On the right of a robot's shoulder, cables run up an open bay in a cast cheek. They need a removable lid.

Positions are from the shoulder's pivot axis, x forward, z up, on the cheek's flat face.
- The bay has a radius of 56.5 mm round the axis. Its half-width is 54.5 at z -20 and 42.7 at z -55, and it ends in a 31 mm radius about z -83.
- M3 threads, each in a boss 10.4 mm wide that juts from the bay's wall, flush with the face: (20, 52), (-46, 31), (55, -5), (-50, -33), (38, -65), (-28, -93).
- Within 48 mm of the axis, moving leads rise up to 13 mm above the face.
- The lid may stand out 30 mm at most, as the next station is close.
- Indoor use, with occasional knocks. Fitters remove it with a screwdriver.
- 1,500 a year.

The leads set the height and the bay sets the outline. I make a pillow-shaped shell, about 124 mm wide and 181 mm tall, that stands 21 mm off the cheek. With a 2.2 mm wall, its inside is 18.8 mm above the face at the crown and still nearly 14 mm at 48 mm from the axis, which just clears the highest leads.

The outline is about 5 mm larger than the bay all round, so the wall lands on solid casting. The rounded form leaves no corner to catch a sleeve, and narrows from rim to crown, so it leaves a plain two-part mould.

Each of the six screws sits at the bottom of a tapered well, on a 2.2 mm floor inside a 9.4 mm boss. The heads are thus sunk, and short M3 screws serve despite the height.

PC-ABS takes knocks, and 1,500 a year carries the mould.

CAD program (CadQuery, mm):

```python
"""Shoulder cover, as it stands on the robot: the pivot axis is at z = 345 and the cheek's flat face at y = -78, with the cover on its -y side."""

import math
import cadquery as cq

SHOULDER_HEIGHT = 345
CLEARANCE = {2: 2.4, 2.5: 2.9, 3: 3.4, 4: 4.5, 5: 5.5, 6: 6.6}

COVER_WALL = 2.2
COVER_SEAT = 2.2
CHEEK_SEAM = -78
SHOULDER_COVER_ROWS = [(0, 262, 0, 36, 36, 22.5, 22.5, 0.25), (0, 290, 0, 48, 48, 22.5, 22.5, 0.28), (0, 325, 0, 60, 60, 22.5, 22.5, 0.3), (0, SHOULDER_HEIGHT, 0, 62, 62, 22.5, 22.5, 0.3)]
SHOULDER_COVER_SPOTS = [(20, 397), (-46, 376), (55, 340), (-50, 312), (38, 280), (-28, 252)]
ROUND = [(1, 0), (1, 0.3314), (0.8657, 0.6314), (0.6314, 0.8657), (0.3314, 1), (0, 1)]
SQUARE = [(1, 0), (1, 0.9), (1, 1), (1, 1), (0.9, 1), (0, 1)]
DRAFT = 1.5


def quarters(row, y):
    """The four curves of a section. Full sections lean in from the parting at y, for draft."""
    x, z, tilt, front, rear, left, right, full_front, full_rear = row
    forward, edges = cq.Vector(math.cos(math.radians(tilt)), 0, math.sin(math.radians(tilt))), []
    for reach, full in ((front, full_front), (-rear, full_rear)):
        poles = [(a + (c - a) * full, b + (d - b) * full) for (a, b), (c, d) in zip(ROUND, SQUARE)]
        lean = math.tan(math.radians(DRAFT)) * full
        for width in (left, -right):
            points = [cq.Vector(x, y + v * width, z) + forward * (u * (reach - math.copysign(lean * v * width, reach))) for u, v in poles]
            # all four run the same way round the section
            edges.append(cq.Edge.makeBezier(points if reach * width > 0 else points[::-1]))
    return edges


def even(rows, count):
    """Rows at even steps, on curves that pass through the given ones and never overshoot them."""
    pairs = list(zip(rows, rows[1:]))
    steps = [math.hypot(math.dist(a[:2], b[:2]), a[3] - b[3], a[4] - b[4], a[5] - b[5]) for a, b in pairs]
    rates = [[(v - u) / h for u, v in zip(a, b)] for (a, b), h in zip(pairs, steps)]
    slopes = [rates[0], *([2 * p * q / (p + q) if p * q > 0 else 0 for p, q in zip(a, b)] for a, b in zip(rates, rates[1:])), rates[-1]]
    out = []
    for i in range(count):
        s, k = i * sum(steps) / (count - 1), 0
        while k < len(steps) - 1 and s > steps[k]:
            s, k = s - steps[k], k + 1
        t, h = s / steps[k], steps[k]
        out.append([(1 + 2 * t) * (1 - t) ** 2 * a + t * (1 - t) ** 2 * h * p + t * t * (3 - 2 * t) * b + t * t * (t - 1) * h * q
                    for a, b, p, q in zip(rows[k], rows[k + 1], slopes[k], slopes[k + 1])])
    return out


def body(rows, count, wall=0, y=0):
    """A smooth solid lofted through rows, smaller by wall all round. Both ends close round about a line along y through the middle of their row."""
    rows = even([(*r[:3], *(reach - wall for reach in r[3:7]), r[7], r[-1]) for r in rows], count)
    sections = [quarters(row, y) for row in rows]
    solids = [cq.Solid.makeLoft([cq.Wire.assembleEdges([a, c, d, b]) for a, b, c, d in sections])]
    for end in (0, -1):
        a, b = sections[end][:2]
        left, right = a.endPoint(), b.startPoint()
        profile = cq.Wire.assembleEdges([a, cq.Edge.makeLine(left, right), b])
        hub = (right, left) if end == 0 else (left, right)
        solids.append(cq.Solid.revolve(profile, [], 180, *hub))
    faces = [face for solid in solids for face in solid.Faces() if face.geomType() != "PLANE"]
    return cq.Workplane(obj=cq.Solid.makeSolid(cq.Shell.makeShell(faces)).fix())


outer, inner = (body(SHOULDER_COVER_ROWS, 6, wall, y=CHEEK_SEAM + 1.5) for wall in (0, COVER_WALL))

# Screw wells, and a boss round each
height = 30
well = (
    cq.Workplane("XZ")
    .polyline([(0, -1), (CLEARANCE[3] / 2, -1), (CLEARANCE[3] / 2, COVER_SEAT), (3.2, COVER_SEAT), (3.2 + height / 40, height), (0, height)])
    .close()
    .revolve(360, (0, 0), (0, 1))
    .rotate((0, 0, 0), (0, 0, 1), -70)
    .val()
)
boss = (
    cq.Workplane(obj=cq.Solid.makeCone(9.4 / 2, (9.4 + height / 16) / 2, height + 3, cq.Vector(0, 0, -3)))
    .rotate((0, 0, 0), (0, 0, 1), -70)
    .val()
)
spots = cq.Workplane("XZ", origin=(0, CHEEK_SEAM, 0)).pushPoints(SHOULDER_COVER_SPOTS)
wells = spots.eachpoint(lambda at: well.moved(at), True)
bosses = spots.eachpoint(lambda at: boss.moved(at), True)

# The cover's side of the seam
side = cq.Workplane("XZ", origin=(0, CHEEK_SEAM, SHOULDER_HEIGHT)).rect(400, 400).extrude(50)

outside = outer.intersect(side).cut(wells)
inside = inner.cut(bosses)

result = outside.cut(inside)
```
